Seventy-six of these sheets make the 38 mm long inner stator of a servo motor, which carries twelve ready-wound coils round a 45.1 mm rotor. Measured from the axis, the coils' bobbins slide on from outside, have windows 5.9 mm wide and occupy 23.8 to 33.75 mm; an outer ring then closes over the stack, with twelve notches 5.76 mm wide whose floors lie at 34.48 mm, the first at 15 degrees and the rest every 30. The field alternates at 250 Hz, peak torque is 7.17 N m, the winding may reach 145 °C, and 1,520,000 sheets are needed a year.

Coils that arrive from outside need teeth with straight sides, so each tooth is 5.8 mm wide right to its end at 34.5 mm. That is 0.02 mm tight on each face of its notch, which closes the magnetic joint.

The teeth must stay one piece to keep the bore true. Bridges 0.5 mm thick join them at the 46 mm bore. They saturate, so only limited flux leaks past the rotor, whose gap is 0.45 mm. Inside 23.8 mm each tooth widens and stops its bobbin.

At 250 Hz, 0.5 mm M400-50A sheet keeps iron loss moderate at a low price. A progressive die suits 1.5 million sheets. It half-shears a 1 mm peg, 0.25 mm deep, in every tooth and presses it into the sheet before, so packs leave the press already joined. Corners have 0.25 mm radii for the punches.

The part in build123d (millimetres):

```python
"""Star lamination. Twelve straight teeth, held together at the bore by bridges that saturate."""

import math
from build123d import *

TEETH = 12
LAMINATION_T = 0.5
INTERLOCK_D, INTERLOCK_H, INTERLOCK_GRIP = 1, 0.25, 0.02
STATOR_BORE = 46
TOOTH_W = 5.8
TOOTH_TIP = 23.8
TOOTH_END = 34.5
BRIDGE_T = 0.5
BRIDGE_W = 4
PUNCH_R = 0.25
HALF_SLOT = 180 / TEETH
STAR_INTERLOCK_R = 29


def spot(radius, angle):
    return radius * math.cos(math.radians(angle)), radius * math.sin(math.radians(angle))


def spots(radius, count, angle=0):
    return [spot(radius, angle + k * 360 / count) for k in range(count)]


def turned(x, y, angle):
    c, s = spot(1, angle)
    return x * c - y * s, x * s + y * c


def outline(corners, plane=Plane.XY):
    """A closed outline through corners (x, y) or (x, y, radius)."""
    with BuildSketch() as flat:
        with BuildLine():
            Polyline(*[c[:2] for c in corners], close=True)
        make_face()
        for radius in {c[2] for c in corners if len(c) > 2}:
            round_ones = [Vector(*c[:2]) for c in corners if c[2:] == (radius,)]
            fillet([v for v in flat.vertices() if any((Vector(v) - p).length < 1e-4 for p in round_ones)], radius)
    face = flat.sketch.face()
    return plane * (face if face.normal_at().Z > 0 else -face)


def beside_tooth(along, across):
    """A point of the slot on +x, measured along and across the tooth above it."""
    return turned(along, -across, HALF_SLOT)


def mirrored(corners):
    """Corners above the x axis, and their images below it."""
    return [*corners, *[(c[0], -c[1], *c[2:]) for c in corners[::-1] if abs(c[1]) > 1e-6]]


def all_round(corners):
    """One slot's corners, from its upper side to its lower, and those of the other slots."""
    return [(*turned(x, y, -k * 360 / TEETH), radius) for k in range(TEETH) for x, y, radius in corners]


def lamination(plan, interlocks):
    """A sheet with half-sheared pegs under it, which the die presses into the pits of the sheet before."""
    with BuildPart() as sheet:
        extrude(plan, LAMINATION_T, dir=(0, 0, 1))
        with BuildSketch():
            with Locations(*interlocks):
                Circle((INTERLOCK_D + INTERLOCK_GRIP) / 2)
        extrude(amount=-INTERLOCK_H)
        with BuildSketch(Plane.XY.offset(LAMINATION_T)):
            with Locations(*interlocks):
                Circle(INTERLOCK_D / 2)
        extrude(amount=-INTERLOCK_H, mode=Mode.SUBTRACT)
    return sheet.part


COS_SLOT, SIN_SLOT = spot(1, HALF_SLOT)
on_flank = lambda along, grip=0: (*beside_tooth(along, TOOTH_W / 2 - grip), PUNCH_R)
SLOT_MOUTH = [on_flank(TOOTH_TIP), ((TOOTH_TIP - BRIDGE_W / 2 * SIN_SLOT) / COS_SLOT, BRIDGE_W / 2, PUNCH_R), (STATOR_BORE / 2 + BRIDGE_T, BRIDGE_W / 2, PUNCH_R)]
STAR_RIM = all_round(mirrored([on_flank(TOOTH_END), *SLOT_MOUTH]))
STAR_INTERLOCKS = spots(STAR_INTERLOCK_R, TEETH, HALF_SLOT)

with BuildSketch() as plan:
    add(outline(STAR_RIM))
    Circle(STATOR_BORE / 2, mode=Mode.SUBTRACT)

result = lamination(plan.sketch, STAR_INTERLOCKS)
```
